A powered leg brace needs a side wall round the mechanism on its left thigh link. Datum: hip axis; x down the link, y to the rear, z out from the link plate's face.

- Link plate: from x = 88 to the lower end the wall stays within its outline, about 108 mm wide near x = 175 and 92 mm at its end, x = 311. M4 screws come through it at (118, ±44) and (262, ±42).
- Contents: x 84 to 305, y ±30, up to 81 mm high, with loose leads beside them and, from x = 133 to 195, a low box out to y = 42. A separate panel, bonded on, closes the outer side.
- Hip drive: 116 mm across, round the datum axis. The link swings about it; keep 10 mm clear.
- Lower end: a block's screw heads come up to x = 310, within y ±28 and z 33; a 32 × 20 mm bar slides through at y ±16, z 0 to 20, and a 13 mm rod at z = 40.
- A 6 mm cable enters at the rear, x = 98, z = 64, and leaves the lower end at y = 22, z = 64, in 12 mm grommets.
- Knocks, disinfectant.
- 100 a year, and 100 for right legs with the cables at y negative.

Left and right differ only in their cable holes. I therefore mould one symmetrical shell in ABS, 200 a year from one simple tool, and drill two 12 mm holes afterwards on the side that becomes the rear.

The shell is a closed wall, 3 mm thick and 81 mm high, open to the plate and to the panel. It narrows by 1° towards the plate so that it leaves the tool. The outline's upper corners, at x = 60, lie at y = ±44.5 mm, which keeps the outer edge 0.2 mm inside the plate's outline at x = 88; with corners at ±47 mm it would stand 1.7 mm past it. I ask the panel's designer to bring the panel's upper corners in by the same 2.5 mm, so that it fits the lip. The upper end is hollowed round the drive, with about 15 mm clearance at every hip angle.

At the outer edge a step 3 mm deep leaves a 1.4 mm lip, which locates the panel and hides the bond line. Four bosses, 7 mm high, 10 mm wide and run into the wall, have 5.6 mm holes for heat-set M4 inserts, because screws straight into ABS wear out with repeated servicing. A 5 mm hole would be 0.6 mm too tight for the usual M4 insert. At least 2 mm of plastic stays round each hole.

The lower wall has a notch 60 mm wide and 35 mm high for the bar and the screw heads. Above it a narrower slot clears the rod by 1 mm.

The model, in build123d:

```python
"""Thigh shell left. Origin on the hip axis, 2 mm outside the link plate's face: that face is z = -2 here."""

import math
from build123d import *

GROMMET_D = 12
LINK_ZS = (-20, -2)
COVER_Z = 76
COVER_WALL = 3
COVER_LIP = 1.4
COVER_DRAFT = 1
COVERS = {  # one side of the outline, from the hollow under the drive to the lower end: x, y, corner radius
    "Thigh": [(79, 0, 70), (60, 44.5, 7), (175, 56, 700), (311, 46, 20)],
    "Shank": [(80, 0, 75), (65, 50, 7), (150, 55, 600), (315, 43, 18)]}
COVER_SCREWS = {"Thigh": [(118, 44), (262, 42)], "Shank": [(118, 45), (262, 39)]}
SLIDE_W = 32
SLIDE_T = 20
ACTUATOR_Z = 38
PUSH_ROD_D = 13
LEG_CABLE_Z = 62
CABLE_IN_X = 98
CABLE_OUT_Y = 22
X, Y, Z = Vector(1, 0, 0), Vector(0, 1, 0), Vector(0, 0, 1)
LOW = (Align.CENTER, Align.CENTER, Align.MIN)
CUT = Mode.SUBTRACT


def facing(origin, z_dir, x_dir=None):
    return Location(Plane(origin=origin, x_dir=x_dir, z_dir=z_dir))


def track(corners, closed=False):
    """Lines and tangent arcs through corners (x, y) or (x, y, radius)."""
    points, ends = [Vector(c[0], c[1]) for c in corners], []
    for k, corner in enumerate(corners):
        here, radius = points[k], corner[2] if len(corner) > 2 else 0
        if not radius:
            ends.append((here, None, here))
            continue
        back, on = (points[k - 1] - here).normalized(), (points[(k + 1) % len(points)] - here).normalized()
        half = math.radians(back.get_angle(on)) / 2
        crown = here + (back + on).normalized() * (radius / math.sin(half) - radius)
        ends.append((here + back * (radius / math.tan(half)), crown, here + on * (radius / math.tan(half))))
    edges = []
    for k, (start, crown, end) in enumerate(ends):
        if crown is not None:
            edges.append(Edge.make_three_point_arc(start, crown, end))
        if (closed or k + 1 < len(ends)) and (end - ends[(k + 1) % len(ends)][0]).length > 1e-6:
            edges.append(Edge.make_line(end, ends[(k + 1) % len(ends)][0]))
    return edges


def shifted(corners, left, closed=False):
    """The same corners moved to the left of their direction, with their radii grown or shrunk."""
    points, out = [Vector(c[0], c[1]) for c in corners], []
    for k, corner in enumerate(corners):
        before = (points[k] - points[k - 1]).normalized() if k or closed else None
        after = (points[(k + 1) % len(points)] - points[k]).normalized() if closed or k + 1 < len(points) else before
        before = after if before is None else before
        spot = points[k] + Z.cross(before + after) * (left / (1 + before.dot(after)))
        radius = corner[2] - math.copysign(1, before.cross(after).Z) * left if len(corner) > 2 and corner[2] else 0
        out.append((spot.X, spot.Y, max(radius, 0)))
    return out


def outline(corners, plane=Plane.XY):
    face = Face(Wire(track(corners, True)))
    return plane * (face if face.normal_at().Z > 0 else -face)


def oblong(length, width, radius, x=0, y=0):
    return [(x + a * length / 2, y + b * width / 2, radius) for a, b in ((1, -1), (1, 1), (-1, 1), (-1, -1))]


def mirrored(half):
    """A whole outline from its half on the +y side."""
    return [*half, *[(c[0], -c[1], *c[2:]) for c in half[::-1] if c[1]]]


def tapered(corners, start, end, draft, mode=Mode.ADD):
    """A block between two heights that narrows toward the second; its corners run anticlockwise."""
    far = shifted(corners, abs(end - start) * math.tan(math.radians(draft)), True)
    loft([outline(corners, Plane.XY.offset(start)), outline(far, Plane.XY.offset(end))], ruled=True, mode=mode)


def pegs(points, way, d, length, mode=Mode.ADD):
    with Locations(*[facing(p, way) for p in points]):
        Cylinder(d / 2, length, align=LOW, mode=mode)


def drill(points, way, d, depth):
    pegs(points, way, d, depth, CUT)


def cover_outline(link, inset=0):
    return shifted(mirrored(COVERS[link])[::-1], inset, True)


def cover_body(link, inset):
    """The solid inside the cover's wall, or with it; it narrows toward the link plate."""
    with BuildPart() as body:
        tapered(cover_outline(link, inset), COVER_Z + 3, LINK_ZS[1], COVER_DRAFT)
    return body.part


def cover_notch(link):
    """The way for the slide and the actuator's rod through the cover's lower end."""
    half, high = (30, 33) if link == "Thigh" else (SLIDE_W / 2 + 1.5, LINK_ZS[1] + SLIDE_T + 1.5)
    rod = PUSH_ROD_D / 2 + 1
    side = [(half + 2, LINK_ZS[1]), (half, high, 2), (rod + 1.6, high, 2), (rod, ACTUATOR_Z + rod, 4)]
    return outline([*side, *[(-y, *rest) for y, *rest in side[::-1]]], Plane.YZ.offset(COVERS[link][-1][0] - 8))


link = "Thigh"
rear = 1

floor, end, seats = LINK_ZS[1], COVERS[link][-1][0], [(x, side * y) for x, y in COVER_SCREWS[link] for side in (-1, 1)]
outside, room = cover_body(link, 0), cover_body(link, COVER_WALL)
with BuildPart() as shell:
    add(outside)
    add(room, mode=CUT)
    extrude(outline(cover_outline(link, COVER_LIP), Plane.XY.offset(COVER_Z)), 3, mode=CUT)
    for x, y in seats:  # bosses for heat-set inserts
        tapered(oblong(10, 20, 4.8, x, y + math.copysign(5, y)), floor, floor + 7, 1)
    add(outside, mode=Mode.INTERSECT)
    drill([(x, y, floor) for x, y in seats], Z, 5.6, 7)
    extrude(cover_notch(link), 9, mode=CUT)
    if rear:
        drill([(end + 1, rear * CABLE_OUT_Y, LEG_CABLE_Z)], -X, GROMMET_D, 8)
        drill([(CABLE_IN_X, rear * 60, LEG_CABLE_Z)], Y * -rear, GROMMET_D, 20)

result = shell.part
```
